In a small walking robot, each leg is built round an inverted servo. This post stands on the servo's front mounting ear and carries one end of each of two swinging links.

Datum: the post's lower end, on its centre line.
- The ear is 2.5 mm thick. Its 2.1 mm hole is on the centre line, 2.5 mm from the case. The joint must come apart.
- The case is 12.2 mm wide and rises 15.9 mm beside the post.
- Link pivots are at heights of 20.5 and 47 mm. Each is a fixed M3 screw from the front, locked by a nut on the servo's side. The links are 3 mm thick.
- When the servo that drives the links stalls, a pivot carries about 6 N.
- Another servo's horn, 32 mm long and 5 mm wide at its rounded ends, stands upright beside the post. Its centre is level with the lower pivot, 13 mm to the inner side. The post tilts by 15° against it.
- A brace is cemented to the outer edge.
- 100 a year, indoor use.

A pivot screw must stand still while its link turns, so the post itself is tapped M3 at both heights, with 0.3 mm lead-ins. That calls for thickness. 6 mm acrylic gives almost eleven turns of thread at 0.5 mm pitch, and the lock nut then jams the screw.

The same thickness hides the M2 nut for the ear. A T-slot, cut with the outline, holds it 2.4 mm above the end. The slot is 4.1 mm wide, more than the nut's 4 mm flats and less than its corners, so the nut can't turn. No thread is needed in the sheet's edge. The screw's slot is 10.5 mm long.

The width equals the servo's 12.2 mm. That gives the brace a flush side and keeps almost 0.5 mm to the neighbouring horn at full tilt. The post is 51 mm high, 4 mm above the upper pivot, with rounded top corners. A spare 3.1 mm hole sits at 35.5 mm.

The part in CadQuery (millimetres):

```python
"""Front upright."""

import cadquery as cq

THICK = 6
PIVOT_HOLE = 3.1  # drilled: runs on an M3 screw or a 3 mm pin
M2_HOLE = 2.2
LEAD_IN = 0.3  # chamfer on the tapped holes, at both faces
PIVOT_SCREW = (3, 16, 5.6, 2.4)  # ISO 7045 M3x16
SERVO_W = 12.2
PIVOT_LOW, PIVOT_SPARE, PIVOT_HIGH = 20.5, 35.5, 47  # above an upright's lower end
UPRIGHT_W, UPRIGHT_H, UPRIGHT_R = SERVO_W, 51, 4
SLOT_L, NUT_SLOT_AT, NUT_SLOT = 10.5, 2.4, (4.1, 1.8)  # T-slot: wider than the M2 nut's flats, narrower than its corners
STANDING = (True, False, False)


def t_slot(length):
    """For an ear screw and its nut, in an end that stands on y = 0."""
    nut_slot = cq.Workplane("XY", origin=(0, NUT_SLOT_AT, 0)).box(*NUT_SLOT, THICK, centered=STANDING)
    return cq.Workplane("XY").box(M2_HOLE, length, THICK, centered=STANDING).union(nut_slot)


slot_length = SLOT_L

slot, thread = t_slot(slot_length), PIVOT_SCREW[0]
result = (
    cq.Workplane("XY")
    .box(UPRIGHT_W, UPRIGHT_H, THICK, centered=STANDING)
    .edges("|Z and >Y")
    .fillet(UPRIGHT_R)
    .cut(slot)
    # tapped holes, with a lead-in at both faces
    .faces(">Z")
    .workplane(origin=(0, 0, 0))
    .pushPoints([(0, PIVOT_LOW), (0, PIVOT_HIGH)])
    .hole(thread)
    .edges(cq.selectors.RadiusNthSelector(0))
    .chamfer(LEAD_IN)
    # spare pivot
    .faces(">Z")
    .workplane(origin=(0, 0, 0))
    .pushPoints([(0, PIVOT_SPARE)])
    .hole(PIVOT_HOLE)
)
```
